This part ties a belt to the print head of a desktop food printer and works the head's home switch. Origin: the head's flat back (y 0, rearward positive), midway between two bush housings (x 0, z 0); mm.
- Belt: GT2, pitch 2, 6 wide, centred on y 10. Its two cut ends meet in the lower run, pitch line z −5.1, teeth upward. The upper run's teeth reach down to z 4.1.
- Pull: 41 N at most.
- Housings: faces at z ±7.5; the lower one's foot reaches z −6 up to y 4.
- Head: M3 threads at x ±7, z −0.3. A thin cover plate goes over the rear on the same screws.
- Switch lever: 3.6 wide, centred on y 20.7, near z 0; to be struck by a face at x −25.
- The belt goes in from behind. 400 a year.

Belt teeth, a step round the housing's foot and a long finger for the switch would take several milling set-ups. Printed in PA12 powder they come in one piece.

The body fills the gap it is given: z −7.3 to 3.3, which is 0.2 mm off the lower housing and 0.8 mm under the upper run's teeth. Its 50 mm length holds about twenty-five belt teeth, a dozen for each end.

The toothed slot starts at y 6.7 and is open to the rear, so the belt is laid in sideways and the cover plate shuts it. The block is 13.5 mm deep, which leaves 0.3 mm in front of the belt and 0.5 mm behind it. Two 3.4 mm holes carry the screws through plate and grip into the head.

At the left end a nose, 6 mm thick, runs on to y 22 and meets most of the lever's width. A relief 4.2 mm deep clears the housing's foot.

CAD program (CadQuery, mm):

```python
"""X belt grip. On the head's back, between the housings; its nose works the home switch."""

import math
import cadquery as cq

M3_CLEAR = 3.4
BELT_PITCH, BELT_W, BELT_BACK, BELT_LAND, BELT_TOOTH, BELT_R = 2, 6, 0.38, 0.25, 0.75, 16 / math.pi
BELT_ROOT, BELT_TIP = 1.3, 0.7  # a tooth's width
TOOTH_PLAY, BELT_PLAY = (0.1, 0.2), 0.3  # in the grips: at a tooth's flank and tip; behind and beside the belt
AXIS_Y = 63  # the nozzle, and the middle of the bed's travel
ROD_Y = 116
ROD_GAP = 42
COVER_Y = (-25, 43)
HOUSING_L = 50
HOUSING_FOOT = (30, 4)
HOUSING_AXIS = ROD_Y - AXIS_Y - COVER_Y[1]
X_GRIP_Z, X_GRIP_D, X_GRIP_NOSE, X_GRIP_SCREWS, X_GRIP_SCREW_Z = (-7.3, 3.3), 13.5, (6, 22), 14, -0.3
SIDES = (-1, 1)


def span(x0, x1, z0, z1):
    """A rectangle between its edges, on the head's back."""
    return cq.Workplane("XZ").center((x0 + x1) / 2, (z0 + z1) / 2).rect(x1 - x0, z1 - z0)


def tooth(s, flank=0, deeper=0):
    """Four corners of the belt tooth whose middle lies s along the pitch line, with that play: along it, and beyond the tooth's tip."""
    root, tip, crest = BELT_ROOT / 2 + flank, BELT_TIP / 2 + flank, -BELT_LAND - BELT_TOOTH - deeper
    return [(s - root, -BELT_LAND), (s - tip, crest), (s + tip, crest), (s + root, -BELT_LAND)]


def belt_slot(length):
    """Corners of the toothed slot that takes a belt's lower run, with the pitch line on y = 0."""
    ends = length / 2 + 2
    teeth = [(u, -h) for k in range(-round(ends / BELT_PITCH), round(ends / BELT_PITCH)) for u, h in tooth((k + 0.5) * BELT_PITCH, *TOOTH_PLAY)]
    return [(teeth[0][0], -BELT_BACK - BELT_PLAY), (teeth[-1][0], -BELT_BACK - BELT_PLAY), *teeth[::-1]]


grip = span(-HOUSING_L / 2, HOUSING_L / 2, *X_GRIP_Z).extrude(-X_GRIP_D)
nose = span(-HOUSING_L / 2, X_GRIP_NOSE[0] - HOUSING_L / 2, -X_GRIP_Z[1], X_GRIP_Z[1]).extrude(-X_GRIP_NOSE[1])
foot = span(-HOUSING_L, HOUSING_L, X_GRIP_Z[0], (HOUSING_FOOT[0] - ROD_GAP) / 2 + 0.2).extrude(-HOUSING_FOOT[1] - 0.2)
belt = (
    cq.Workplane("XZ", origin=(0, HOUSING_AXIS - BELT_W / 2 - BELT_PLAY, -BELT_R))
    .polyline(belt_slot(HOUSING_L))
    .close()
    .extrude(-X_GRIP_D)
)

result = (
    grip.union(nose)
    .cut(foot)  # clears the lower housing's foot
    .cut(belt)
    .copyWorkplane(cq.Workplane("XZ"))
    .pushPoints([(s * X_GRIP_SCREWS / 2, X_GRIP_SCREW_Z) for s in SIDES])
    .hole(M3_CLEAR)
)
```
